Four idle wheels of a toy tank turn freely on two plain cross axles. Design the axle.

Distances are from the tank's centre plane, the same on both sides.
- The hull's side walls have 2.7 mm holes; their outer faces are at 22 mm.
- Each wheel has a hub with a 2.7 mm bore, reaching from 22.4 to 34.2 mm. Its outer end face is 4.4 mm across.
- The track guard above ends at 38 mm, and nothing may stick out past it.
- The worst load is 10 N up on each wheel, centred at 31.5 mm.
- The wheels go on from outside, after the axle is in the hull, and must never come off in a child's hands.
- Indoor use; 200,000 a year.

A 2.5 mm wire leaves 0.2 mm of play in hubs and hull. The wheel load acts 9.5 mm outside the wall, so the wire bends at 10 × 9.5/1.53 = 62 MPa, which soft steel carries.

Soft steel is also what the ends need. With the wheels on, I pinch the last 2.7 mm of each end flat, to 1.3 mm thick. The metal spreads to about 4 mm wide and can't pass the 2.7 mm bore. That takes no clip, nut or cap, but it nearly halves the thickness cold, hence C10C cold-heading wire, cut to length and zinc-plated.

The axle is 74.5 mm long. Its flats begin at 34.55 mm, 0.35 mm outside the hub, so the wheel stays free. The ends stop at 37.25 mm, under the guard, while the axle sits centred. But it can slide 0.35 + 0.4 = 0.75 mm to either side before a hub meets the wall, and then an end reaches 38 mm: level with the guard's edge, with nothing left for tolerances. Before it is made, each flat must lose 0.3 mm: with 2.4 mm flats on a 73.9 mm axle, an end gets no further than 37.7 mm.

CAD program (CadQuery, mm):

```python
"""Axle. Its ends are pinched flat once the wheels are on."""

from math import pi
import cadquery as cq

AXLE_D = 2.5
AXLE_L, FLAT_L, FLAT_T = 74.5, 2.7, 1.3  # plain axles and their pinched ends


def pinched(d, t):
    """The section of a wire that is pinched to the thickness t."""
    return cq.Sketch().slot(pi * (d**2 - t**2) / 4 / t, t)


blank = False

axle = cq.Workplane("XY").cylinder(AXLE_L - (0 if blank else 2 * FLAT_L), AXLE_D / 2)
if not blank:
    for z in (AXLE_L / 2 - FLAT_L, -AXLE_L / 2):
        flat = (
            cq.Workplane("XY", origin=(0, 0, z))
            .placeSketch(pinched(AXLE_D, FLAT_T))
            .extrude(FLAT_L)
        )
        axle = axle.union(flat)

result = axle
```
